This shell closes a round floor robot's top; 50,000 a year. Millimetres from the body's centre on the floor, y forward, bearings from y.

Chassis posts: tops z=68 at (±77,121), (±122,−62) in 6.2 cups, (±84,−112).
Bay wall: top z=74.9, y=12.2–14.2.
Wheel housings: roofs z=74.5, from x=±109 to ±149, y=−41 to 61.
Deck: on z=80, radius 147; 2.9 pegs (−126,0), (126,12); scoops 113 long reach z=73.7, y=±65.
Bin: barrel-shaped lid 213×116, skirt z=77.6; body x=±91, y=−52 to 11.8; latches push up at x=±94, z=74.9, 10 N each.
Bumper: rim radius 153.5, underside z=79, on pads at radius 158 that reach z=77.1; wall radius 166; 6 mm bosses with 12 mm washers at z=71.6, radius 159.5, ±82°, ±125°, and (0,−158). It slides back 3.5 and swings ±0.86° about the last.
Its spring: tab z=70, (±5,150.5); feet at radius 159, ±56°, z=56.5–64.5.
Its switches: tops z=72.3, holes (±121,100.2), (±125.6,95.6).
Keys: 33×24, y=127; board top z=71.2, holes x=±23.
Turret (0,−114): 77 opening; holes radius 42, ±50°, ±115°.
Sensors: tops z=53, radius 142, ±13°, 60°.

Most of this piece is places for other pieces, so I mould it in one, in PC-ABS, which takes the bumper's knocks. A 2.5 mm plate at z=80 steps down to a flange at 77, over which the bumper's rim can slide.

Round the bumper's bosses the flange deepens to z=71.8, which leaves 0.2 mm above the washers. The windows there cover the whole slide and swing, and a slot guides the tail boss. Lugs at 0° and ±56° stop the ring after 3.5 mm; pegs under the outer two hold the spring's feet.

The bin's lid sinks into a recess whose 2 mm floor ends at x=±93, where the latches catch. On a 30 mm strip, 10 N × 14 mm gives 140 / 20 = 7 MPa.

Ten radial ribs, 2.8 mm deep, stiffen the ring round the recess. One deck peg gets a round hole and the other a slot, so they don't fight.

The part in CadQuery (millimetres):

```python
"""Top shell."""

import math
import cadquery as cq

SIDES = (-1, 1)  # left, right
WALL = 2.5
CASE_WALL = 2  # the recess's floor and the bay's wall
DRAFT = 1
DEEP_DRAFT = 0.6  # ribs, towers and bores
PLAY = 0.2  # running play between mouldings
BOSS_D, PILOT_D, CLEAR_D = 6, 2.3, 3.3  # for 2.9 thread-forming screws
SMALL_BOSS_D = 4.6
SMALL_PILOT_D = 1.85
BODY_R = 170
SKIRT_TOP = 19
RING_WALL = 3.4
RING_LEAN = 0.7  # degrees
RIM_R = 153.5
BUMP_TRAVEL, BUMP_PIVOT = 3.5, (0, -158)  # the ring slides back, and swings to either side about a pin in a slot at its tail
BUMP_STOP_ANGLE, BUMP_STOP_R = 56, 3  # round lugs of the top shell stop it on each shoulder and at the nose
HANGER_R, HANGER_ANGLES, HANGER_Z, HANGER_PAD_R = 159.5, (-82, 82, -125, 125), 71.6, 163.2  # bosses that hang the ring in the top shell
LEAF_W = 8
LEAF_Z = 60.5
LEAF_PEG_D = 3.4
LEAF_TAB_Z = 70
LEAF_SCREWS = [(-5, 150.5), (5, 150.5)]
BUMP_SWITCH_ANGLE, BUMP_SWITCH_TILT, BUMP_SWITCH_Z = 53, 8, 66.5  # the lever's tip; the case leans away from the ring
DECK_Z, DECK_T, DECK_R = 82, 2, 147
SEAM_R, SEAM = 106.5, 0.5
PANEL_HALF, PANEL_ARC_R = 58, 685  # the bin's top: half its width and the radius of its long edges
SCOOP_HALF = 56
SCOOP_FLAT = 43
SCOOP_Y = 64
KEY_PANEL = (33, 24)
KEY_CORNER = 8
KEY_Y = 127
SHELL_TOP = DECK_Z - DECK_T
SHELL_UNDER = SHELL_TOP - WALL
FLANGE_R, FLANGE_Z = 161.5, 77
LEDGE_Z = 77  # floor of the recess under the bin's top
SHELL_SCREWS = [(s * x, y) for x, y in ((77, 121), (122, -62), (84, -112)) for s in SIDES]
SHELL_SEAT_Z = 68
SHELL_RIB_ANGLES, SHELL_RIB_H = (32.5, 60, 80, 116, 143), 2.8
LEDGE_RIB_HALF, LEDGE_RIB_Z = 88, 71  # backs the top of the bay's wall
DECK_PEGS = [(-126, 0), (126, 12)]
KEY_BOARD_Z = 69.6
KEY_SCREW_X = 23
TURRET_Y = -114
TURRET_HOLE_R = 38.5
TURRET_POST_R, TURRET_POST_ANGLES = 42, (-50, 50, -115, 115)
BIN_OPENING_X, BIN_OPENING_Y = 93, 12.6  # edges of the top shell's opening; the latches catch under those at the sides
BAY_WALL_Y = 12.2
EYE_R, EYE_LUG, EYE_Z, DOCK_EYE_ANGLES, WALL_EYE_ANGLE = 151, 9, 51, (-13, 13), 60
SWITCH, SWITCH_HOLES, SWITCH_HINGE, SWITCH_LEVER, SWITCH_LIFT = (12.8, 6.5, 5.8), 6.5, (-5.4, 5.3), 10.8, 12.5
SWITCH_PIN_D, SWITCH_BOSS_D, SWITCH_PILOT_D = 1.85, 4, 1.6  # a pin in one hole, a 1.9 thread-forming screw in the other
BOARD_T = 1.6


def bearing_point(r, angle, centre=(0, 0)):
    """The place r from centre, at an angle from straight ahead toward the right."""
    return centre[0] + r * math.sin(math.radians(angle)), centre[1] + r * math.cos(math.radians(angle))


def polar(r, angle, centre=(0, 0)):
    return centre[0] + r * math.cos(math.radians(angle)), centre[1] + r * math.sin(math.radians(angle))


def heading(a, b):
    return math.degrees(math.atan2(b[1] - a[1], b[0] - a[0]))


def slope(angle):
    return math.tan(math.radians(angle))


def ring_radius(z):
    return BODY_R - (z - SKIRT_TOP) * slope(RING_LEAN)


def ring_inside(z):
    return ring_radius(z) - RING_WALL


BAY_WALL_FRONT = BAY_WALL_Y + CASE_WALL
BUMP_SWING = math.degrees(BUMP_TRAVEL / slope(BUMP_STOP_ANGLE) / -BUMP_PIVOT[1])
BUMP_STOPS = {a: ring_inside(FLANGE_Z - WALL) - BUMP_TRAVEL * math.cos(math.radians(a)) - BUMP_STOP_R for a in (-BUMP_STOP_ANGLE, 0, BUMP_STOP_ANGLE)}  # the radius of each lug's middle
LEAF_PEG = bearing_point(BUMP_STOPS[BUMP_STOP_ANGLE], BUMP_STOP_ANGLE)
HANGERS = [*[bearing_point(HANGER_R, a) for a in HANGER_ANGLES], BUMP_PIVOT]
TURRET_POSTS = [bearing_point(TURRET_POST_R, a, (0, TURRET_Y)) for a in TURRET_POST_ANGLES]
EYE_SCREWS = [bearing_point(EYE_R - EYE_LUG, a) for a in (*DOCK_EYE_ANGLES, WALL_EYE_ANGLE)]
KEY_SCREWS = [(s * KEY_SCREW_X, KEY_Y) for s in SIDES]


def both(places):
    return [(s * x, y) for s in SIDES for x, y in places]


LEVER_TIP = polar(0.15, SWITCH_LIFT + 90, polar(SWITCH_LEVER, SWITCH_LIFT, SWITCH_HINGE))
BUMP_SWITCH_TURN = BUMP_SWITCH_ANGLE - BUMP_SWITCH_TILT
BUMP_SWITCH_AT = polar(-math.hypot(*LEVER_TIP), heading((0, 0), LEVER_TIP) - BUMP_SWITCH_TURN, bearing_point(ring_inside(BUMP_SWITCH_Z + SWITCH[2]) - 0.1, BUMP_SWITCH_ANGLE))


def switch_holes(*ends):
    """The places of the switches' inner (-1) and outer (1) holes."""
    return both([polar(end * SWITCH_HOLES / 2, -BUMP_SWITCH_TURN, BUMP_SWITCH_AT) for end in ends])


def hull(*circles, grow=0):
    """The outline drawn taut round circles (centre, radius), which are given anticlockwise."""
    rounds = [(c, r + grow) for c, r in circles]
    ways = [heading(a, b) - math.degrees(math.acos((ra - rb) / math.dist(a, b))) for (a, ra), (b, rb) in zip(rounds, rounds[1:] + rounds[:1])]
    outline = cq.Workplane("XY").moveTo(*polar(rounds[0][1], ways[-1], rounds[0][0]))
    for k, (centre, r) in enumerate(rounds):
        middle = ways[k - 1] + (ways[k] - ways[k - 1]) % 360 / 2
        if k:
            outline = outline.lineTo(*polar(r, ways[k - 1], centre))
        outline = outline.threePointArc(polar(r, middle, centre), polar(r, ways[k], centre))
    return outline.close().val()


def slab(outlines, z0, z1, taper=0):
    """Extrudes outlines from z0, where they have their size, to z1, narrowing by the taper."""
    wires = [outline.translate(cq.Vector(0, 0, z0)) for outline in outlines]
    return cq.Workplane("XY", origin=(0, 0, z0)).add(wires).toPending().extrude(z1 - z0, taper=taper)


def barrel(grow, z0, z1, taper=0):
    """A block with the outline of the bin's top."""
    block = cq.Workplane("XY", origin=(0, 0, z0)).circle(SEAM_R + grow).extrude(z1 - z0, taper=taper)
    for s in SIDES:
        block = block.intersect(
            cq.Workplane("XY", origin=(0, s * (PANEL_ARC_R - PANEL_HALF), z0))
            .circle(PANEL_ARC_R + grow)
            .extrude(z1 - z0, taper=taper)
        )
    return block


def posts(places, root, end, d):
    """Round posts, d across at their free end and wider toward their root."""
    height = abs(end - root)
    post = cq.Solid.makeCone(d / 2 + height * slope(DEEP_DRAFT), d / 2, height, cq.Vector(0, 0, root), cq.Vector(0, 0, end - root))
    return cq.Workplane("XY").pushPoints(places).eachpoint(lambda place: post.moved(place))


def pilots(places, mouth, floor, d=PILOT_D):
    """Drafted holes for thread-forming screws, d across at their mouth."""
    return posts(places, mouth, floor, d - 2 * abs(floor - mouth) * slope(DEEP_DRAFT))


def scoop(grow, z0, z1):
    """The opening for the right-hand finger scoop; it is open toward the bin's top."""
    run = (SCOOP_HALF - SCOOP_FLAT) / (SCOOP_Y - PANEL_HALF + 2)
    foot, tip = PANEL_HALF - 7, SCOOP_Y + grow
    wide = SCOOP_FLAT + grow * (math.hypot(1, run) - run)
    side = SCOOP_HALF + 8
    bend = tip - (side - wide) / run
    outline = (
        cq.Sketch()
        .polygon([(-side, foot), (side, foot), (side, bend), (wide, tip), (-wide, tip), (-side, bend), (-side, foot)])
        .vertices(">Y")
        .fillet(12 + grow)
    )
    return cq.Workplane("XY", origin=(0, 0, z0)).placeSketch(outline).extrude(z1 - z0, taper=DEEP_DRAFT)


def hanger_slots(grow):
    """A window for all the places to which each hanger's boss can go, and the slot that guides the pin at the tail."""
    r, windows = BOSS_D / 2 + PLAY, []
    for hanger in HANGERS[:-1]:
        swung = [polar(math.dist(BUMP_PIVOT, hanger), heading(BUMP_PIVOT, hanger) + s * BUMP_SWING, BUMP_PIVOT) for s in SIDES]
        windows.append(hull(*[(p, r + PLAY) for p in (*swung, (hanger[0], hanger[1] - BUMP_TRAVEL))], grow=grow))
    x, y = BUMP_PIVOT
    return [*windows, hull(((x, y - 2 * BUMP_TRAVEL), r), ((x, y - PLAY + 0.05), r), grow=grow)]


flange_under, ledge_under = FLANGE_Z - WALL, LEDGE_Z - CASE_WALL

# Plate, with the recess for the bin's top
shell = (
    cq.Workplane("XY", origin=(0, BAY_WALL_FRONT + 0.9, ledge_under))
    .rect(2 * LEDGE_RIB_HALF, 1.6)
    .extrude(LEDGE_RIB_Z - ledge_under, taper=DEEP_DRAFT)
)
plate = (
    cq.Workplane("XZ")
    .polyline([
        (0, SHELL_TOP), (DECK_R - 0.3, SHELL_TOP), (DECK_R, SHELL_TOP - 1), (RIM_R - 0.5, FLANGE_Z), (FLANGE_R - 0.1, FLANGE_Z),
        (FLANGE_R, flange_under), (RIM_R - 1, flange_under), (DECK_R - 3.5, SHELL_UNDER), (0, SHELL_UNDER),
    ])
    .close()
    .revolve(360, (0, 0, 0), (0, 1, 0))
)
shell = (
    shell.union(plate)
    .union(barrel(SEAM + WALL, SHELL_UNDER, ledge_under, DRAFT))
    .cut(barrel(SEAM, SHELL_TOP, LEDGE_Z))
)

# Pads round the hangers' windows, and the ring's stops
pads = slab(hanger_slots(2.2), flange_under, HANGER_Z + PLAY).intersect(cq.Workplane("XY").circle(HANGER_PAD_R).extrude(SHELL_TOP))
stops = slab(
    [hull((bearing_point(RIM_R + BUMP_STOP_R, a), BUMP_STOP_R), (bearing_point(r, a), BUMP_STOP_R)) for a, r in BUMP_STOPS.items()],
    flange_under, HANGER_Z + PLAY,
)
pad_roots = slab(hanger_slots(2.2), flange_under, FLANGE_Z - 0.5).intersect(cq.Workplane("XY").circle(RIM_R).extrude(SHELL_TOP))
shell = (
    shell.union(pads)
    .union(stops)
    .union(pad_roots)
    .union(posts(both([LEAF_PEG]), HANGER_Z + PLAY, LEAF_Z - LEAF_W / 4, LEAF_PEG_D))
)

# Ribs
rib = (
    cq.Workplane("XY", origin=((SEAM_R + DECK_R + 2) / 2, 0, SHELL_UNDER + 1))
    .rect(DECK_R - SEAM_R, 1.4)
    .extrude(-SHELL_RIB_H - 1, taper=DEEP_DRAFT)
)
for s in SIDES:
    for a in SHELL_RIB_ANGLES:
        shell = shell.union(rib.rotate((0, 0, 0), (0, 0, 1), 90 + s * a))

# Bosses and their pilot holes
shell = (
    shell.union(posts(SHELL_SCREWS, SHELL_UNDER, SHELL_SEAT_Z, BOSS_D))
    .union(posts(EYE_SCREWS, SHELL_UNDER + 1, EYE_Z + 2, BOSS_D - 0.2))
    .union(posts(KEY_SCREWS, SHELL_UNDER, KEY_BOARD_Z + BOARD_T, SMALL_BOSS_D))
    .union(posts(LEAF_SCREWS, FLANGE_Z, LEAF_TAB_Z, SMALL_BOSS_D))
    .union(posts(switch_holes(*SIDES), flange_under, BUMP_SWITCH_Z + SWITCH[2], SWITCH_BOSS_D))
    .union(posts(switch_holes(1), flange_under, BUMP_SWITCH_Z + SWITCH[2] - 4, SWITCH_PIN_D))
    .cut(pilots(switch_holes(-1), BUMP_SWITCH_Z + SWITCH[2], FLANGE_Z, SWITCH_PILOT_D))
    .cut(pilots(SHELL_SCREWS, SHELL_SEAT_Z, SHELL_UNDER + 0.5))
    .cut(pilots(EYE_SCREWS, EYE_Z + 2, SHELL_UNDER - 1))
    .cut(pilots(KEY_SCREWS, KEY_BOARD_Z + BOARD_T, SHELL_UNDER + 0.5, SMALL_PILOT_D))
    .cut(pilots(LEAF_SCREWS, LEAF_TAB_Z, FLANGE_Z - 0.8, SMALL_PILOT_D))
)

# Openings
clearances = cq.Workplane("XY", origin=(0, 0, SHELL_TOP)).pushPoints(TURRET_POSTS + DECK_PEGS[:1]).circle(CLEAR_D / 2).extrude(-WALL)
peg_slot = cq.Workplane("XY", origin=(*DECK_PEGS[1], SHELL_TOP)).slot2D(2 + CLEAR_D, CLEAR_D).extrude(-WALL)
key_opening = (
    cq.Workplane("XY", origin=(0, KEY_Y, SHELL_TOP))
    .rect(KEY_PANEL[0] + 2 * PLAY, KEY_PANEL[1] + 2 * PLAY)
    .extrude(-WALL)
    .edges("|Z")
    .fillet(KEY_CORNER + PLAY)
)
opening_back = -PANEL_HALF - 5
bin_opening = (
    cq.Workplane("XY", origin=(0, (opening_back + BIN_OPENING_Y) / 2, SHELL_TOP))
    .placeSketch(cq.Sketch().rect(2 * BIN_OPENING_X, BIN_OPENING_Y - opening_back).vertices().fillet(3))
    .extrude(flange_under - 1 - SHELL_TOP, taper=DEEP_DRAFT)
    .intersect(barrel(SEAM, SHELL_TOP, flange_under - 1, DEEP_DRAFT))
)
scoop_opening = scoop(2.4, SHELL_TOP, flange_under - 1)
shell = (
    shell.cut(clearances)
    .cut(peg_slot)
    .cut(key_opening)
    .cut(slab(hanger_slots(0.03), FLANGE_Z, HANGER_Z, DEEP_DRAFT))
    .cut(bin_opening)
    .cut(scoop_opening)
    .cut(scoop_opening.mirror("XZ"))
    .cut(pilots([(0, TURRET_Y)], SHELL_TOP, flange_under - 1, 2 * TURRET_HOLE_R))
)

result = shell
```
